One central reducer pulls both ends of a bridge. This shaft takes its torque out to one side.

Each end enters a clamp coupling of 55 mm outside diameter, with a 22 mm bore and a keyway for a 6 x 6 x 25 mm key. The couplings' facing ends are 654 mm apart and their bores are 35 mm deep; keep the shaft 2 mm off the bottom.

Torque is 23 N m in steady running and 68 N m at peak, in both directions, at up to 150 rpm. The pulley beyond moves its belt 208 mm a turn, and the shaft's twist may cost no more than 0.5 mm of belt travel at peak. Dry hall, twenty a year.

Twist decides the diameter. A plain 22 mm bar would turn 0.024 rad over 654 mm at 68 N m. At the belt's radius of 33.1 mm that is 0.8 mm, too much. Bright C45 bar of 28.575 mm gives 0.0085 rad, or 0.28 mm.

Only the ends are turned down, to 21.98 mm over 33 mm. That fills the usable bore and puts the shoulder level with the coupling's face. Overall length is 720 mm.

Each neck has a milled key seat 25 mm long and 3.5 mm deep, both on the same side so they can be cut in one clamping. Counting only the 18.5 mm left under the seat, the peak shear stress is 16 x 67,700 / (π x 18.5³) = 55 MPa, which is low for C45. The ends have 1 mm chamfers to start them in the bores, and nickel keeps off rust.

The part in FreeCAD (millimetres):

```python
"""Line shaft."""

import FreeCAD as App
import Part
from FreeCAD import Vector


def both(a):
    return (-a, a)


KEY, KEY_LENGTH, KEY_SEAT = 6, 25, 3.5  # DIN 6885 A
COUPLING = (55, 70)
COUPLING_X = (107, 831)
SHAFT_END = 22
LINE_SHAFT = (28.575, COUPLING_X[1] - COUPLING_X[0] - 4)
KEY_FROM_END = 17


def turned(profile):
    """Revolves (radius, z) points about z."""
    points = [Vector(r, 0, z) for r, z in profile]
    face = Part.Face(Part.makePolygon(points + points[:1]))
    return face.revolve(Vector(0, 0, 0), Vector(0, 0, 1), 360)


def keyseats(seats):
    """DIN 6885 seats in a shaft along z, open toward +y: (shaft diameter, place)."""
    cutters = []
    r = KEY / 2
    h = KEY_LENGTH / 2
    for d, z in seats:
        y = d / 2 - KEY_SEAT
        low, high = z - h + r, z + h - r
        slot = Part.Wire([
            Part.LineSegment(Vector(r, y, low), Vector(r, y, high)).toShape(),
            Part.Arc(Vector(r, y, high), Vector(0, y, z + h), Vector(-r, y, high)).toShape(),
            Part.LineSegment(Vector(-r, y, high), Vector(-r, y, low)).toShape(),
            Part.Arc(Vector(-r, y, low), Vector(0, y, z - h), Vector(r, y, low)).toShape(),
        ])
        cutters.append(Part.Face(slot).extrude(Vector(0, d - y, 0)))
    return cutters


LINE_SHAFT_KEYS = [(SHAFT_END, z) for z in both(LINE_SHAFT[1] / 2 - KEY_FROM_END)]


def necked_bar(d, length, end_d, end_length):
    """Profile of a bright bar with both ends turned down."""
    z = length / 2
    half = [(d / 2, z - end_length), (end_d / 2, z - end_length), (end_d / 2, z - 1), (end_d / 2 - 1, z), (0, z)]
    return [(r, -v) for r, v in reversed(half)] + half


LINE_SHAFT_PROFILE = necked_bar(*LINE_SHAFT, SHAFT_END - 0.02, COUPLING[1] / 2 - 2)

shaft = turned(LINE_SHAFT_PROFILE)
for seat in keyseats(LINE_SHAFT_KEYS):
    shaft = shaft.cut(seat)

result = shaft
Part.show(result)
```
